This is the front wall of the hollow seat under a seated robot. Electrical units inside are cooled by a fan in the rear wall, which draws air in through this one.

Measured from the middle of the wall's lower edge, on the deck's top face:
- the lower edge is 274 mm long;
- the upper edge is 250 mm long, 237 mm up and 82 mm further back, under the seat's top sheet;
- the top sheet has 3.1 mm rivet holes at 0 and ±95 mm across, 15 mm behind the upper edge;
- the deck has M5 clearance holes at ±107 mm, 17 mm in front of the lower edge;
- a corner panel adjoins each side.

An inner frame carries the seat's load. At least 30 cm² must be open to air, with no opening wider than 8 mm, for children reach it. Two are needed a year.

A leaning wall that fastens to two level sheets suggests one piece of sheet with a flange at top and foot. At two a year, laser and brake need no tooling. I use 2 mm 5052-H32, which bends well to a 2.5 mm inside radius.

The top flange turns inward for 24 mm and takes the three rivets. The foot turns outward as a narrow lip with two pointed tabs, so the M5 screws go in from above while the seat is closed. The flange ends are mitred, and the side edges stay 1.3 mm inside the lines where the corner panels meet this one.

Air enters through 14 upright slots of 6 x 44 mm. Each opens about 256 mm², together 36 cm², and 6 mm is below the finger limit. Two 4.5 mm holes near the foot take a screw and nut each.

The model, in FreeCAD:

```python
"""Seat front panel. A leaning wall with a flange at top and foot; origin in the middle of its lower edge."""

import FreeCAD as App
import Part
from FreeCAD import Vector
from math import atan2, degrees, hypot, sin, tan

DECK_Z = 210
SEAT_Z = 450
CLEAR = {4: 4.5, 5: 5.5}  # ISO 273, medium
RIVET_HOLE = 3.1
SEAT_FOOT, SEAT_TOP = (137, -239), (125, -157)
DECK_T = 3
PANEL_T = 2
PANEL_R = 2.5
PANEL_FLANGE = 24
VENTS = (14, 14, 6, 44, 52)
SEAT_TAB_X = 107


def rounded(corners):
    """A face from corners (u, v, radius); without a radius the corner stays sharp."""
    corners = [(*c, 0)[:3] for c in corners]
    points, marks, edges = [Vector(c[0], c[1], 0) for c in corners], [], []
    for k, (p, corner) in enumerate(zip(points, corners)):
        r = corner[2]
        if not r:
            marks.append((p, p, p))
            continue
        a = (points[k - 1] - p).normalize()
        b = (points[(k + 1) % len(points)] - p).normalize()
        half = a.getAngle(b) / 2
        marks.append((p + a * (r / tan(half)), p + (a + b).normalize() * (r / sin(half) - r), p + b * (r / tan(half))))
    for corner, (start, middle, end), following in zip(corners, marks, marks[1:] + marks[:1]):
        if corner[2]:
            edges.append(Part.Arc(start, middle, end).toShape())
        if (following[0] - end).Length > 1e-6:
            edges.append(Part.LineSegment(end, following[0]).toShape())
    return Part.Face(Part.Wire(edges))


def through(face, place, start=-400, end=400):
    """The prism of a face that is laid on a plane."""
    prism = face.translated(Vector(0, 0, start)).extrude(Vector(0, 0, end - start))
    return prism.transformed(place.toMatrix())


def slot(width, length):
    """An upright slot with round ends, about the origin."""
    w, s = width / 2, (length - width) / 2
    return Part.Face(Part.Wire([
        Part.LineSegment(Vector(w, -s, 0), Vector(w, s, 0)).toShape(),
        Part.Arc(Vector(w, s, 0), Vector(0, s + w, 0), Vector(-w, s, 0)).toShape(),
        Part.LineSegment(Vector(-w, s, 0), Vector(-w, -s, 0)).toShape(),
        Part.Arc(Vector(-w, -s, 0), Vector(0, -s - w, 0), Vector(w, -s, 0)).toShape(),
    ]))


UNDER_SEAT = SEAT_Z - DECK_T
PANEL_HEIGHT = UNDER_SEAT - DECK_Z

f0, f1 = -SEAT_FOOT[0], SEAT_FOOT[0]
t0, t1 = -SEAT_TOP[0], SEAT_TOP[0]
lean = SEAT_TOP[1] - SEAT_FOOT[1]
high, flange, slope = PANEL_HEIGHT, PANEL_FLANGE, lean / PANEL_HEIGHT
gap = 1.3
long = hypot(high, lean)
level_t = PANEL_T * long / high  # thickness of the leaning wall, measured level


def on_panel(x, up):
    """A place on the panel's outside: y up, z out."""
    tilt = App.Rotation(Vector(1, 0, 0), 90 - degrees(atan2(lean, high)))
    return App.Placement(Vector(0, 0, 0), tilt) * App.Placement(Vector(x, up, 0), App.Rotation())


def edge(foot, top, gap, way):
    """One side of the wall's outline, from below the foot to above the top."""
    return [
        (foot + way * 8, -20),
        (foot + way * 8, 8),
        *((foot + (top - foot) * v / long + way * gap, v) for v in (8, long - 7)),
        (top + way * 8, long - 7),
        (top + way * 8, long + 20),
    ]


# Section of the bent sheet, in the YZ plane
section = rounded([
    (lean + flange, high),
    (lean, high, PANEL_R + PANEL_T),
    (slope * PANEL_T, PANEL_T, PANEL_R),
    (-32, PANEL_T),
    (-32, 0),
    (level_t, 0, PANEL_R + PANEL_T),
    (slope * (high - PANEL_T) + level_t, high - PANEL_T, PANEL_R),
    (lean + flange, high - PANEL_T),
])
yz = App.Placement(Vector(0, 0, 0), App.Rotation(Vector(1, 1, 1), 120))
wall = edge(f1, t1, gap, -1) + edge(f0, t0, gap, 1)[::-1]
part = through(section, yz).common(through(rounded(wall), on_panel(0, 0)))

cuts = []

# Mitres of the top flange
for x, s in ((t0, 1), (t1, -1)):
    x0, y0, x1, y1 = x + s * 8, lean + 8, x + s * (flange + 2), lean + flange + 2
    mitre = rounded([(x0, y0), (x1, y1), (2 * x0 - x1, y1), (2 * x0 - x1, y0)])
    cuts.append(through(mitre, App.Placement(), high - 3, high + 3))

# Rivets to the seat
for x in (t0 + 30, (t0 + t1) / 2, t1 - 30):
    cuts.append(Part.makeCylinder(RIVET_HOLE / 2, PANEL_T + 2, Vector(x, lean + 15, high - PANEL_T - 1)))

# The foot flange keeps only two tabs in front of y = -9
waste = Part.makeBox(f1 - f0, 31, 4, Vector(f0, -40, -1))
tabs = [
    through(rounded([(x - 20, -9), (x, -34, 7), (x + 20, -9)]), App.Placement(), -2, 4)
    for x in (-SEAT_TAB_X, SEAT_TAB_X)
]
cuts.append(waste.cut(tabs))

# Screws through the wall and through the tabs
for x in (-SEAT_TAB_X, SEAT_TAB_X):
    hole = Part.makeCylinder(CLEAR[4] / 2, PANEL_T + 2, Vector(0, 0, -PANEL_T - 1))
    cuts.append(hole.transformed(on_panel(x, 19).toMatrix()))
    cuts.append(Part.makeCylinder(CLEAR[5] / 2, PANEL_T + 2, Vector(x, -17, -1)))

# Vents
count, pitch, width, length, up = VENTS
for k in range(count):
    cuts.append(through(slot(width, length), on_panel((k - (count - 1) / 2) * pitch, up), -4, 1))

result = part.cut(cuts).removeSplitter()
Part.show(result)
```
